Lower half of the first of three tail segments on a walking robot; 2 a year.

- Datum: x back from the root pin, y to the right, z from the floor.
- Root: 3 mm upright pin, fixed in this part, turning in trunk lugs below z = 38.5 and above z = 54.5. Swing ±10°.
- Drive: a ball at (1.5, 9.5, 44), its neck ending at y = 7.2, held by a 2.2 mm screw whose tip reaches y = 1.7.
- Cap: joins at z = 38.5, half width 18 to 17 from x = 4 to 53. It has 4 mm spigots, 1 mm long, and 2.2 mm screws from below at (16, ±14.5) and (45, 14).
- Next segment: 3 mm pin at x = 55, tongue above z = 38.7, front face 5 mm behind the pin. It must keep a hand-set bend and stop at ±15°.
- Colour sensor board, 16 × 9 mm, facing down at (31, 2.5, 33). Cables from behind pass forward.
- Six trailing cables, three of 3 mm and three of 1.3 mm in an 8 mm bundle, must stay near y = -7, z = 22.5.
- Load: 10 N up or down, 155 mm behind the root pin.

The load sets the front end. A tongue 7.4 mm wide fills the gap between the trunk's lugs with 0.2 to 0.3 mm to spare. It stands on a bulkhead 9 mm long: 10 N × 147 mm / (7.4 × 9² / 6) = 15 MPa. A flare spreads this into the bulkhead. The root pin is pressed into a reamed 3 mm bore.

PA12 powder printing makes the tongue, 1 mm walls, sensor hood and cable hook in one piece. A short post beside the tongue seats the ball, and a 7 mm wide opening under the tongue passes the sensor cables.

Behind, a 4 mm plate bears the next segment in a 3.05 mm bore. Its sloped shoulders stop the swing at 15°. A 5.4 mm recess squeezes an O-ring of 1.5 mm cord by a fifth round the pin, which holds the bend.

The cap's seat at (45, 14) is close, the one at (16, -14.5) is a slot, and the third is open, so print scatter does not jam them. The hook's 2.6 mm mouth lets the 3 mm cables snap in singly; the 1.3 mm ones slip in first and lie behind them. Nothing holds the thin ones there, so the hook alone misses the need: the 3 mm cables, packed together, take 3 mm × 2.15 = 6.5 mm of the 8.4 mm bore, and a 1.3 mm cable can pass through the 1.9 mm left and slip out of the mouth. All six must be tied together close ahead of the hook and close behind it.

The part in FreeCAD (millimetres):

```python
"""Tail 1 floor. Here x runs back from the robot's snout, and the root pin stands at x = 225."""

import math
import FreeCAD as App
import Part
from FreeCAD import Vector

HULLS = {
    "Tail 1": ((229, 18, 27, 65, 18), (278, 17, 27.5, 61, 16)),
    "Tail 2": ((285, 12.2, 28, 60, 12), (332, 10.4, 28, 54, 11)),
}
SEAM, TAIL_SEAM = 44, 38.5  # the leg axes lie in the trunk's seam
WALL, BILGE = 1, 5
CLOSERS = ((241, 14.5), (270, 14), (241, -14.5))  # screws that close the shell from below
PILOT = 1.7
HEAD_ROOM = 4.8
CLOSER_WEB = 4.6
SPIGOT = (4, 1)
SCREW_D, CLOSE, OPEN = 2.2, 0.3, 0.6
# at each closing screw, along and across the line to the close seat, which lies next to the next tail pin
CLOSER_ROOMS = ((OPEN, OPEN), (CLOSE, CLOSE), (OPEN, CLOSE))
EASE = 0.2
PIVOTS = (225, 280)
LOWER_LUG = (34.5, 38.5)
LUG_R = 3.7
EYE_Z = (38.7, 54.2)
ROOT_LONG = 9
TAIL_PIN = 3
TAIL_PIN_RUN = 3.05
ROOT_FLARE = 2
BALL_Y = 9.5
BALL_NECK = (3.7, 2.3)
BALL_X = PIVOTS[0] + 1.5  # so far behind the root pin's axis, the ball's screw ends clear of the pin
TAIL_STOP = 15
RING_SEAT = (5.4, 1.8)
SENSOR_BOARD, SENSOR_HOLE, SENSOR_CHIP, SENSOR_LED, WINDOW = (16, 9, 1.0), -5, 1, 5.2, 4  # a sensor sees 22 degrees to each side
SENSOR = (256, 2.5, 33.1, 180)
HOOK_X, HOOK_AT, HOOK = 266, (-7, 22.5), (8.4, 12.4, 5, 2.6)  # it keeps the tether left of the tail's sensors: x; y, z; bore, outside, width, mouth
UP = Vector(0, 0, 1)


def sin(degrees):
    return math.sin(math.radians(degrees))


def cos(degrees):
    return math.cos(math.radians(degrees))


def post(spots, d, z0, z1):
    """Upright cylinders, or holes."""
    return [Part.makeCylinder(d / 2, z1 - z0, Vector(x, y, z0)) for x, y in spots]


def clearances(spots, rooms, d, z0, z1):
    """Upright holes that leave a pin of diameter d its room; the slots among them point at the close one."""
    home_x, home_y = spots[rooms.index((CLOSE, CLOSE))]
    holes = []
    for (x, y), (along, across) in zip(spots, rooms):
        r, run = (d + across) / 2, (along - across) / 2
        if run > 0:
            outline = Part.Wire([
                Part.LineSegment(Vector(-run, -r, 0), Vector(run, -r, 0)).toShape(),
                Part.Arc(Vector(run, -r, 0), Vector(run + r, 0, 0), Vector(run, r, 0)).toShape(),
                Part.LineSegment(Vector(run, r, 0), Vector(-run, r, 0)).toShape(),
                Part.Arc(Vector(-run, r, 0), Vector(-run - r, 0, 0), Vector(-run, -r, 0)).toShape(),
            ])
            slot = Part.Face(outline).extrude(Vector(0, 0, z1 - z0))
            slot.rotate(Vector(0, 0, 0), UP, math.degrees(math.atan2(home_y - y, home_x - x)))
            slot.translate(Vector(x, y, z0))
            holes.append(slot)
        else:
            holes += post([(x, y)], 2 * r, z0, z1)
    return holes


def barrel(x, z, d, y0, y1):
    """A cylinder, or hole, across the body."""
    return Part.makeCylinder(d / 2, y1 - y0, Vector(x, y0, z), Vector(0, 1, 0))


def block(x0, x1, y0, y1, z0, z1):
    return Part.makeBox(x1 - x0, y1 - y0, z1 - z0, Vector(x0, y0, z0))


def prism(points, run):
    return Part.Face(Part.makePolygon(points + points[:1])).extrude(run)


def lead_in(x, y, z, d, size=0.3):
    """A chamfer at the upper mouth of a bore."""
    return Part.makeCone(d / 2, d / 2 + size, size, Vector(x, y, z - size))


def hull(inset=0.0):
    """The shell's body up to the spring of its roof, or what lies so far inside it; that runs past the open ends."""
    sections = []
    for (x, wide, floor, top, rise), past in zip(HULLS["Tail 1"], (-inset, inset)):
        x += past
        w, low, spring, r = wide - inset, floor + inset, top - rise, BILGE - inset
        bend = r * (1 - cos(45))
        sections.append(Part.Wire([
            Part.LineSegment(Vector(x, w, spring), Vector(x, -w, spring)).toShape(),
            Part.LineSegment(Vector(x, -w, spring), Vector(x, -w, low + r)).toShape(),
            Part.Arc(Vector(x, -w, low + r), Vector(x, -w + bend, low + bend), Vector(x, -w + r, low)).toShape(),
            Part.LineSegment(Vector(x, -w + r, low), Vector(x, w - r, low)).toShape(),
            Part.Arc(Vector(x, w - r, low), Vector(x, w - bend, low + bend), Vector(x, w, low + r)).toShape(),
            Part.LineSegment(Vector(x, w, low + r), Vector(x, w, spring)).toShape(),
        ]))
    return Part.makeLoft(sections, True, False)


def at_sensor(shape):
    x, y, z, facing = SENSOR
    placed = shape.copy()
    placed.rotate(Vector(0, 0, 0), UP, facing)
    placed.translate(Vector(x, y, z))
    return placed


def sensor_seat():
    """What a hood is hollowed by: the board's pocket, a window each for chip and lamp, and the screw's pilot."""
    long, wide = SENSOR_BOARD[0] + 0.3, SENSOR_BOARD[1] + 0.3
    return [
        block(-long / 2, long / 2, -wide / 2, wide / 2, 0, 1.2),
        block(SENSOR_CHIP - 2.2, SENSOR_CHIP + 2.2, -WINDOW / 2, WINDOW / 2, -12, 0),
        block(SENSOR_LED - 1.1, SENSOR_LED + 1.6, -WINDOW / 2, WINDOW / 2, -12, 0),
        *post([(SENSOR_HOLE, 0)], PILOT, -9, 0),
    ]


def lower_shell(fittings):
    """The lower half with its fittings, the wells of the closing screws and a hood for the sensor."""
    long, wide = SENSOR_BOARD[0] + 2.4, SENSOR_BOARD[1] + 2.4
    wells = post(CLOSERS, HEAD_ROOM + 2.2, 15, TAIL_SEAM)
    hood = at_sensor(block(-long / 2, long / 2, -wide / 2, wide / 2, -8, 0.8))
    inside = fittings[0].fuse(fittings[1:] + wells + [hood]).removeSplitter()
    inside = inside.common(hull(WALL / 2))
    half = hull().cut(hull(WALL)).common(block(200, 300, -50, 50, 0, TAIL_SEAM))
    part = half.fuse(inside).removeSplitter()
    web = TAIL_SEAM - CLOSER_WEB
    part = part.cut(post(CLOSERS, HEAD_ROOM, 15, web))
    part = part.cut(clearances(CLOSERS, CLOSER_ROOMS, SCREW_D, web, TAIL_SEAM))
    part = part.cut(clearances(CLOSERS, CLOSER_ROOMS, SPIGOT[0], TAIL_SEAM - SPIGOT[1], TAIL_SEAM + 1))  # the upper half's spigot seats here
    return part.cut([at_sensor(shape) for shape in sensor_seat()])


def lower_lug(x_root, wide, stop):
    """The plate that bears the next tail segment, and whose shoulders stop it."""
    pivot, face = PIVOTS[1], HULLS["Tail 2"][0][0]
    outline = [(x_root, wide), *[(pivot + (face - pivot - y * sin(stop)) / cos(stop), y) for y in (wide, 3)]]
    corners = [(x, -y) for x, y in outline] + outline[::-1]
    return prism([Vector(x, y, LOWER_LUG[0]) for x, y in corners], Vector(0, 0, LOWER_LUG[1] - LOWER_LUG[0]))


def tether_hook():
    """The tether's cables go in at its mouth, one by one."""
    (y, z), (bore, outside, wide, mouth) = HOOK_AT, HOOK
    x0, x1 = HOOK_X - wide / 2, HOOK_X + wide / 2
    centre, along = Vector(x0, y, z), Vector(1, 0, 0)
    hook = Part.makeCylinder(outside / 2, wide, centre, along)
    hook = hook.fuse(block(x0, x1, y, y + outside / 2, z, z + outside * 0.6)).removeSplitter()
    hook = hook.cut(Part.makeCylinder(bore / 2, wide, centre, along))
    gap = block(x0, x1, y - outside, y, z - mouth / 2, z + mouth / 2)
    gap.rotate(centre, along, -20)
    return hook.cut(gap).cut(hull(WALL / 2))


pivot, next_pivot = PIVOTS
front, rear = HULLS["Tail 1"][0][0], HULLS["Tail 1"][-1][0]
root_end = front + ROOT_LONG

part = lower_shell([
    block(front, root_end, -25, 25, 15, TAIL_SEAM),
    block(rear - 4, rear, -25, 25, *LOWER_LUG),
])

# the sensors' cables and their plugs pass here
channel = [(front, 30), (root_end, 30), (root_end, 35.8), (front + 2, 33.6), (front, 33.6)]
part = part.cut(prism([Vector(x, -3.5, z) for x, z in channel], Vector(0, 7, 0)))

# an arm on the middle line that ends round
lug = block(pivot, root_end, -LUG_R, LUG_R, *EYE_Z).fuse(post([(pivot, 0)], 2 * LUG_R, *EYE_Z))

# the root flares into the bulkhead
flare = [(-LUG_R - ROOT_FLARE, TAIL_SEAM), (LUG_R + ROOT_FLARE, TAIL_SEAM), (LUG_R, TAIL_SEAM + ROOT_FLARE), (-LUG_R, TAIL_SEAM + ROOT_FLARE)]
flare = prism([Vector(front, y, z) for y, z in flare], Vector(ROOT_LONG, 0, 0))
part = part.fuse(lug.removeSplitter()).fuse(flare).removeSplitter()

# seat of the pivot ball
part = part.fuse(barrel(BALL_X, SEAM, 5.6, 0, BALL_Y - BALL_NECK[1])).removeSplitter()
part = part.cut(barrel(BALL_X, SEAM, PILOT, 0, BALL_Y))

part = part.cut(post([(pivot, 0)], TAIL_PIN, *EYE_Z))
part = part.cut(lead_in(pivot, 0, EYE_Z[1], TAIL_PIN))

part = part.fuse(tether_hook()).removeSplitter()
part = part.fuse(lower_lug(rear - 2, HULLS["Tail 2"][0][1] - 1, TAIL_STOP)).removeSplitter()
part = part.cut(post([(next_pivot, 0)], TAIL_PIN_RUN, *LOWER_LUG))
part = part.cut(post([(next_pivot, 0)], RING_SEAT[0], LOWER_LUG[1] - RING_SEAT[1], LOWER_LUG[1]))
part = part.cut(lead_in(next_pivot, 0, LOWER_LUG[1], RING_SEAT[0], EASE))

result = part.removeSplitter()
Part.show(result)
```
